Needed 10,000 times a year, this part joins a 42 mm square stepper motor of about 0.5 kg to a round gearbox, and must let service take the motor off while the gearbox stays closed. From the motor's face, the motor offers a pilot of 21.96 x 2 mm and M3 threads on a 31 mm square, and its 9.7 mm pinion passes through the middle; the gearbox's ring begins 4.5 mm ahead, is 36 mm outside and 22.5 mm across its tooth tips, and has four M2.5 threads on a 30 mm circle, on the square's centre lines. A 22.2 x 10.5 mm thrust washer inside the ring needs a flat face at 5.8 mm, and the motor's torque is up to 0.5 Nm.

The plate has a square outline on one side and round fits on both, at light load. A die casting in A380 gives the outline with 2 degrees of draft; the fits and screw holes are machined.

A 22 mm recess, 2.2 mm deep, takes the motor's pilot without touching its end. On the other side a 22.46 mm spigot, 1.3 mm high, centres the ring and gives the thrust washer its face. The 12 mm bore clears the pinion by 1.15 mm all round.

The two sets of screws come from opposite sides. The M2.5 heads sink 2.7 mm into the motor side, so the gearbox closes first. The M3 heads sink 3 mm into the front, and their 6.2 mm counterbores start 18.8 mm from the axis, just outside the 18 mm radius of the ring. A key reaches them with the gearbox in place. Under those heads 1.5 mm of metal remains.

The model, in build123d:

```python
"""Adapter. Z = 0 lies on the motor's face."""

import math
from build123d import *

SCREW_SQUARE = 31.0
PILOT_D = 22.0
SPIGOT_PLAY = 0.04  # off the diameter of each pilot and spigot
EDGE = 0.3
M3, M25, M16 = 3.0, 2.5, 1.6
CLEARANCE = {M3: 3.4, M25: 2.7, M16: 1.8}
RING_TIP_D = 22.5
ADAPTER_T = 4.5
ADAPTER_SPIGOT_H = 1.3
SPIGOT_D = RING_TIP_D - SPIGOT_PLAY
RING_SCREW_CIRCLE = 30.0
RING_SINK_D = 5.0
RING_SINK = 2.7
ADAPTER_W, ADAPTER_CORNER_D, ADAPTER_BLEND, ADAPTER_EDGE = 41.0, 53.0, 2.0, 0.5
ADAPTER_BORE, ADAPTER_RECESS = 12.0, 2.2
COUNTERBORE_D, COUNTERBORE_DEPTH = 6.2, 3.0  # the M3 heads lie flush
ADAPTER_DRAFT = 2.0
UP = (Align.CENTER, Align.CENTER, Align.MIN)


def polar(radius, angle):
    return radius * math.cos(math.radians(angle)), radius * math.sin(math.radians(angle))


def ring_of(diameter, count, start=0.0):
    return [polar(diameter / 2, start + k * 360 / count) for k in range(count)]


def square_of(side):
    return [(side / 2, side / 2), (-side / 2, side / 2), (-side / 2, -side / 2), (side / 2, -side / 2)]


TIE_SPOTS = square_of(SCREW_SQUARE)
RING_SCREW_SPOTS = ring_of(RING_SCREW_CIRCLE, 4)


def turned(profile):
    """A half section of (radius, height) points, ready to revolve about Z."""
    with BuildSketch(Plane.XZ) as sketch:
        with BuildLine():
            Polyline(profile, close=True)
        make_face()
    return sketch.sketch


def adapter_plate():
    with BuildPart() as part:
        with BuildSketch() as outline:
            Rectangle(ADAPTER_W, ADAPTER_W)
            Circle(ADAPTER_CORNER_D / 2, mode=Mode.INTERSECT)
            fillet(outline.vertices(), ADAPTER_BLEND)
        extrude(amount=ADAPTER_T, taper=ADAPTER_DRAFT)
        chamfer(part.edges().group_by(Axis.Z)[-1], ADAPTER_EDGE)
    return part.part


top = ADAPTER_T + ADAPTER_SPIGOT_H
with BuildPart() as part:
    add(adapter_plate())
    Cylinder(SPIGOT_D / 2, top, align=UP)
    chamfer(part.edges().group_by(Axis.Z)[-1], EDGE)
    revolve(turned([(0, 0), (PILOT_D / 2 + EDGE, 0), (PILOT_D / 2, EDGE), (PILOT_D / 2, ADAPTER_RECESS),
                    (ADAPTER_BORE / 2, ADAPTER_RECESS), (ADAPTER_BORE / 2, top), (0, top)]), Axis.Z, mode=Mode.SUBTRACT)
    with Locations(*[(x, y, ADAPTER_T) for x, y in TIE_SPOTS]):
        CounterBoreHole(CLEARANCE[M3] / 2, COUNTERBORE_D / 2, COUNTERBORE_DEPTH)
    with Locations(*[Location((x, y, 0), (180, 0, 0)) for x, y in RING_SCREW_SPOTS]):
        CounterBoreHole(CLEARANCE[M25] / 2, RING_SINK_D / 2, RING_SINK)

result = part.part
```
